The outermost piece of a robot arm, on which tools are bolted. z runs outward from the last seam; sizes in mm.
- Tool side, at z = 51.55: ISO 9409-1-50-4-M6, with 63 spigot, 31.5 recess, four M6 on a 50 circle, and the 6 mm pin hole toward −y.
- Arm side: a force sensor's hub, 51 across, at z = 38. It has a 20 mm pilot 2 high and, on a 41 circle, four M4 screws from 22.5° and two 4 mm dowels on the x axis.
- Round the hub stands the sensor's sleeve: a shoulder 90 across up to z = 5.7, then 84 across up to z = 11 with an O-ring at z = 8.5, then 79 across up to z = 36. Any other hard contact would spoil the reading.
- An M8 socket points toward −y at z = 20.
- The wrist is 90 across.
- Torque up to 108 N m; coolant splashes; 4,000 a year.

Load may enter the sensor only at its hub, so this is a deep cup that hangs from its floor. The inside clears the sleeve by 0.5 mm all round: 85 mm across over the O-ring, then 80 mm. The rim is 2.5 mm thick, and the outside 90 mm like the wrist.

The floor starts at z = 38. Beneath the ISO recess at least 4.85 mm of it remains, unpierced, so coolant cannot get in from the tool. The M6 and M4 holes are blind for the same reason.

Two dowels take the torque: 108 / (2 × 0.0205) = 2.6 kN each. On 4 × 5 mm of hole that is 132 MPa, which 6061-T6 bears.

A flat 13 mm high, 42 mm from the axis, gives the M8 socket a square seat. The rest is round, so the piece is turned from bar; then the flat is milled, and the holes are drilled, reamed and tapped.

The model, in build123d:

```python
"""Tool flange."""

import math
from types import SimpleNamespace
from build123d import *

WRIST_2_TO_3, WRIST_3_TO_FACE = 119.85, 116.55
LEAD_IN = 0.5
SLIP = 0.015
PITCH = {3: 0.5, 4: 0.7, 5: 0.8, 6: 1, 8: 1.25, 16: 2}
REAM_PAST = 0.6
BAND_T = 1.8
BAND_PROUD = 0.3
SLIDE_T = 0.8
SPIGOT_L = 3
BEARING_W = 7
BEARING_H = 6
WEB_RECESS = 2
ABUTMENT = 1.5
RETAINER_T = 2.5
RETAINER_SPIGOT = 1.5
RETAINER_NIP = 0.15
BARREL_WALL = 3.5
WAVE_DEPTH = 6.5
PLATE_FACE = 7
BRAKE_SEAT = 9.7
WASHER_T = 0.5
WASHER_W = 3
STAR_T = 2.5
FLAT_DEEP = 0.8
LOWER_POST = 18
BOARD_T = 1.6
MIDDLE_POST = 12
READ_GAP = 1.4
BUSH_T = 0.9
HUB_SHOULDER = 6.1
TUBE_STEP = 0.5
STEADY_W = 4
HOLDER_WALL = 6
PIN_STALK_D = 3


def module_size(**given):
    """A module's sizes, with the heights and radii that follow from them."""
    s = SimpleNamespace(**given)
    s.clamped = "flange_r" in given
    s.band_r = s.r + BAND_PROUD - BAND_T
    s.mouth = -s.seam + s.band / 2 + SLIDE_T
    s.flange_end = -s.seam - (SPIGOT_L if s.clamped else s.band / 2)
    s.flange_face = -s.seam if s.clamped else s.flange_end
    s.spline = s.flange_face + s.flange_t
    s.head_seat = s.flange_face + s.gear_screw + 0.2
    s.gear_bore = s.pitch_r + 1.5
    s.wave = s.spline + WAVE_DEPTH
    s.brim = s.spline + s.gear_l
    s.recess = s.brim + WEB_RECESS - s.sunk
    s.retainer = s.recess - RETAINER_NIP - RETAINER_T
    s.front = s.recess + RETAINER_SPIGOT
    s.front_r = s.front_d / 2 + BEARING_H
    s.abutment = s.front + BEARING_W
    s.web = s.abutment + ABUTMENT
    s.stack0 = s.web + 0.5 + s.turns
    s.rear = s.stack0 + s.stack + s.turns + 1
    s.barrel_r = s.stator_r + BARREL_WALL
    s.notch_x = s.lead_x - 3
    s.disc_r = s.post_r + 4
    s.star_r = s.pin_r - PIN_STALK_D / 2 - 0.5
    s.star = s.rear + BRAKE_SEAT + WASHER_T
    s.pressure = s.star + STAR_T + WASHER_T
    s.flat = s.nose_d / 2 - FLAT_DEEP
    s.register_r = s.brake_d / 2 + 0.1
    s.clutch_spring = (s.nose_d + 2, s.nose_d + 2 + 2 * WASHER_W)
    s.board = s.rear + PLATE_FACE + LOWER_POST
    s.output_hub = s.board + BOARD_T + READ_GAP
    s.cover = s.board + BOARD_T + MIDDLE_POST
    s.tube0, s.tube1 = s.flange_end + 2, s.output_hub + HUB_SHOULDER + STEADY_W - BUSH_T
    s.tube_seat = s.tube_d / 2 - TUBE_STEP
    s.holder_r = s.steady[2] / 2 + HOLDER_WALL
    s.post_angles = [180 / len(s.cap_posts) * (2 * k + 1) for k in range(len(s.cap_posts))]
    return s


SMALL = module_size(
    name="Small", r=45, wall=3.3, seam=65, port=WRIST_2_TO_3 - 65, band=9, blend=5, rim=35, top=55.5, top_slant=5, cap_edge=6, cap_posts=(10, 6, 10),
    pilot_r=39.5,
    gear=17, gear_r=40, gear_l=26.5, race_r=31.5, race_w=15, spline_r=30, pitch_r=21.6, wave_w=11, brim_screw_r=37, out_screw_r=27,
    gear_screw=3, brim_screw_l=20, out_screw_l=10, flange_t=8.5, seat_r=31, seat_h=10, brim_ring=65, gear_grams=(50, 130, 130, 185, 75),
    stator_r=30, gap_r=19.5, stack=13, sunk=0, turns=4, lead_x=26.5, motor_grams=(170, 42), motor_nm=(0.6, 1.9), rated=45, peak=56, speed=180,
    shaft_bore=15, nose_d=20, nose_seal=26, front_d=25, rotor_d=30, brake_d=18, clip_t=1.2, clip_deep=0.5, key=3, key_deep=1.4, tube_d=14,
    plate_screw=3, plate_screw_r=34.5, plate_screw_l=10, post_r=36.5, pin_r=24, pin_angle=135, ring=(20, 34.5), tracks=(23.36, 30.56), pole_pairs=32, set_screw_l=6, notch=18,
    clutch_n=100, clutch_strip=0.38, clutch_waves=4, steady=(6703, 17, 23), switch_pitch=(5.6, 5.4), heat_d=None,
    tie_hole=13, tie_x=33, bus_x=38, amps=3.6, plugs=("Nano-Fit",) * 3, plug_at=((-3, -31), (-16, -25), (26, 20.5), (21.5, 13), (27, -18)))
TOOL_FACE = WRIST_3_TO_FACE - SMALL.seam
TOOL_SHOULDER, TOOL_CHAMFER, TOOL_WALL, TOOL_FLOOR = 45, 2.5, 2.5, 38
ISO_SPIGOT, ISO_RECESS, ISO_RECESS_DEPTH, ISO_PCD, ISO_SCREW, ISO_THREAD, ISO_PIN = 63, 31.5, 6.2, 50, 6, 8, 6  # ISO 9409-1-50-4-M6
SOCKET_Z = 20
SOCKET_SEAT = 42
SOCKET_THREAD = 8
SOCKET_FLAT = 13
SLEEVE_R = 39.5
SENSOR_PILOT = 20
SENSOR_SCREW_R = 20.5
SENSOR_PHASE = 22.5
SENSOR_DOWEL = 4
SENSOR_DOWEL_L = 10
BAND_SHOULDER, SLEEVE_STEP, SENSOR_GAP = 1.2, 11, 0.5  # the gap parts the tool flange from the sensor's sleeve all round
LOW = (Align.CENTER, Align.CENTER, Align.MIN)


def tan(degrees):
    return math.tan(math.radians(degrees))


def polar(radius, degrees):
    return radius * math.cos(math.radians(degrees)), radius * math.sin(math.radians(degrees))


def circle_of(radius, count, phase=0):
    return [polar(radius, phase + 360 * k / count) for k in range(count)]


def tap_depths(d, engaged):
    """Depth of the thread and of the drilled hole for a screw that goes in so far."""
    return round(engaged + 2 * PITCH[d], 1), round(engaged + 4 * PITCH[d], 1)


def half_section(points):
    """The sketch of a turned profile through (radius, z) or (radius, z, corner radius)."""
    with BuildSketch() as sketch:
        with BuildLine():
            Polyline(*[p[:2] for p in points], close=True)
        make_face()
        for p in points:
            if len(p) > 2:
                fillet(sketch.vertices().sort_by_distance((p[0], p[1], 0))[0], p[2])
    return Plane.XZ * sketch.sketch.face()


def drill(points, z, d, depth, way=1, pointed=False):
    """Holes along z in the piece that is being built; way is 1 upward or -1 downward."""
    point = d / 2 * tan(20) * pointed
    tool = Solid.revolve(half_section([(0, 0), (d / 2, 0), (d / 2, way * depth), (0, way * (depth + point))]), 360, Axis.Z)
    add([Pos(x, y, z) * tool for x, y in points], mode=Mode.SUBTRACT)


def chamfer_mouths(points, z, d, way=1):
    tool = Solid.revolve(half_section([(0, 0), (d / 2 + LEAD_IN, 0), (0, way * (d / 2 + LEAD_IN))]), 360, Axis.Z)
    add([Pos(x, y, z) * tool for x, y in points], mode=Mode.SUBTRACT)


def tapped_hole(d, engaged, way=1):
    """The room that a blind tapped hole takes."""
    thread, depth = tap_depths(d, engaged)
    core = round(d - PITCH[d], 1) / 2
    points = [(0, 0), (d / 2, 0), (d / 2, thread), (core, thread), (core, depth), (0, depth + core * tan(20))]
    return Solid.revolve(half_section([(r, way * z) for r, z in points]), 360, Axis.Z)


def tap(points, z, d, engaged, way=1):
    tool = tapped_hole(d, engaged, way)
    add([Pos(x, y, z) * tool for x, y in points], mode=Mode.SUBTRACT)


def sensor_dowels():
    """They carry the last joint's torque into the tool flange."""
    return circle_of(SENSOR_SCREW_R, 2)


def socket_place(radius):
    return Location(Plane((0, -radius, SOCKET_Z), (1, 0, 0), (0, -1, 0)))


def tool_flange_profile():
    r, start, spigot, recess, floor = SMALL.r, SMALL.band / 2 + BAND_SHOULDER + SENSOR_GAP, ISO_SPIGOT / 2 - SLIP, ISO_RECESS / 2, TOOL_FACE - ISO_RECESS_DEPTH
    pilot, bore, step = SENSOR_PILOT / 2, SLEEVE_R + SENSOR_GAP, SLEEVE_STEP + SENSOR_GAP
    return [(r - TOOL_WALL, start + LEAD_IN), (r - TOOL_WALL + LEAD_IN, start), (r, start), (r, TOOL_SHOULDER - TOOL_CHAMFER), (r - TOOL_CHAMFER, TOOL_SHOULDER),
            (spigot, TOOL_SHOULDER), (spigot, TOOL_FACE - LEAD_IN), (spigot - LEAD_IN, TOOL_FACE), (recess + LEAD_IN, TOOL_FACE), (recess, TOOL_FACE - LEAD_IN),
            (recess, floor), (0, floor), (0, TOOL_FLOOR + 2.5), (pilot, TOOL_FLOOR + 2.5), (pilot, TOOL_FLOOR), (bore, TOOL_FLOOR, 1), (bore, step), (r - TOOL_WALL, step)]


ISO_PIN_AT = polar(ISO_PCD / 2, -90)

with BuildPart() as part:
    revolve(half_section(tool_flange_profile()), Axis.Z)
    tap(circle_of(ISO_PCD / 2, 4, 45), TOOL_FACE, ISO_SCREW, ISO_THREAD - 2, -1)
    drill([ISO_PIN_AT], TOOL_FACE, ISO_PIN - 0.2, ISO_RECESS_DEPTH + REAM_PAST, -1, pointed=True)
    drill([ISO_PIN_AT], TOOL_FACE, ISO_PIN, ISO_RECESS_DEPTH, -1)
    chamfer_mouths([*circle_of(ISO_PCD / 2, 4, 45), ISO_PIN_AT], TOOL_FACE, ISO_PIN, -1)
    tap(circle_of(SENSOR_SCREW_R, 4, SENSOR_PHASE), TOOL_FLOOR, 4, 7)
    drill(sensor_dowels(), TOOL_FLOOR, SENSOR_DOWEL - 0.2, SENSOR_DOWEL_L / 2 + REAM_PAST, pointed=True)
    drill(sensor_dowels(), TOOL_FLOOR, SENSOR_DOWEL, SENSOR_DOWEL_L / 2)
    with Locations(socket_place(SOCKET_SEAT)):
        Cylinder(SOCKET_THREAD / 2, 8, mode=Mode.SUBTRACT)
        Box(SMALL.r, SOCKET_FLAT, SMALL.r, align=LOW, mode=Mode.SUBTRACT)

result = part.part
```
